- Inside a round camera housing, bore 41 mm, a small motor and a slip ring must be held on the back of a bearing block. Positions are from the housing's axis.
- Motor: 12 mm across, its shaft 14 mm to one side. It has a 5.9 mm pilot, 1.5 high, and two ears 1.5 thick with M2 holes, 8.5 mm to each side of the shaft. M2 x 4 screws come from the motor's side. Its pinion, module 0.5 with 16 teeth, drives a gear of 40 teeth on the housing's axis, inside the block.
- Slip ring: a 12.44 mm capsule on the axis, bonded in.
- A 3 mm sensor barrel passes through, 16.7 mm from the axis, opposite the motor.
- The block has a 28 mm bore on the axis, open towards the motor, and two M2 threads, each 16 mm from the axis, square to the line of motor and sensor. Spacers with M2 studs screw into them and carry a circuit board.
- Motor torque reaches 0.32 N m.
- Dry gas; 120 a year.

All these parts meet in one plane, so a flat disc nearly does the job; it needs only a ring to centre it. I turn disc and ring in one piece from aluminium bar, 40 mm across, which leaves 0.5 mm all round in the housing, and drill the rest.

The M2 x 4 screws decide the thickness. They pass 1.5 mm of ear, so a plate of 2.5 mm gives them thread over its full depth, about six turns. The motor's reaction on them is small: 0.32 N m over 17 mm is 19 N.

A 6 mm hole centres the motor's pilot on the plate, and a ring on the block side centres the plate on the block. The studs alone would leave it 0.2 mm of play each way, while the tips of module 0.5 teeth clear the roots by only 0.125 mm, so the gears could jam. The ring, 27.95 mm outside, 24 mm inside and 1 mm high, enters the block's 28 mm bore; the pilot's hole runs through it. That leaves 0.025 mm of play at the ring and 0.05 mm at the pilot, 0.075 mm together, so the tips stay clear. The middle hole is 12.5 mm, a bonding fit for the slip ring. The sensor passes through 3.4 mm. Two 2.4 mm holes take the spacers' studs, which clamp the plate to the block, so it needs no screws of its own.

The model, in CadQuery:

```python
"""Rotate motor plate."""

import cadquery as cq

CLEARANCE = {2: 2.4, 2.5: 2.9, 3: 3.4, 4: 4.5, 5: 5.5, 6: 6.6}  # ISO 273, medium
AXIS_BOARD_SPAN = 32
BARREL_BORE = 41
INDEX_R = 16.7
INDEX_D = 3
FINE_MODULE = 0.5
PINION_TEETH = 16
HEAD_TEETH = 40
ROLL_PLATE_T = 2.5
ROLL_RING_BORE, ROLL_RING_D, ROLL_RING_H = 24, 27.95, 1  # enters the block's bore and so sets the gears' distance
SLIP_RING_D = 12.5
SMALL_MOTOR_EARS = 17
ROLL_MOTOR_R = FINE_MODULE * (PINION_TEETH + HEAD_TEETH) / 2

SIDES = (1, -1)
CAMERA_SPACERS = [(0, side * AXIS_BOARD_SPAN / 2) for side in SIDES]
ROLL_MOTOR_SCREWS = [(-ROLL_MOTOR_R, side * SMALL_MOTOR_EARS / 2) for side in SIDES]

ring = (
    cq.Workplane("XY", origin=(0, 0, ROLL_PLATE_T))
    .circle(ROLL_RING_D / 2)
    .circle(ROLL_RING_BORE / 2)
    .extrude(ROLL_RING_H)
)

plate = (
    cq.Workplane("XY")
    .circle((BARREL_BORE - 1) / 2)
    .circle(SLIP_RING_D / 2)
    .extrude(ROLL_PLATE_T)
    .union(ring)
    .pushPoints([(-ROLL_MOTOR_R, 0)])
    .circle(6 / 2)
    .cutBlind(ROLL_PLATE_T + ROLL_RING_H)  # runs through the ring too
    .pushPoints(ROLL_MOTOR_SCREWS)
    .circle(2 / 2)
    .cutBlind(ROLL_PLATE_T)
    .pushPoints([(INDEX_R, 0)])
    .circle((INDEX_D + 0.4) / 2)
    .cutBlind(ROLL_PLATE_T)
    .pushPoints(CAMERA_SPACERS)
    .circle(CLEARANCE[2] / 2)
    .cutBlind(ROLL_PLATE_T)
)

result = plate
```
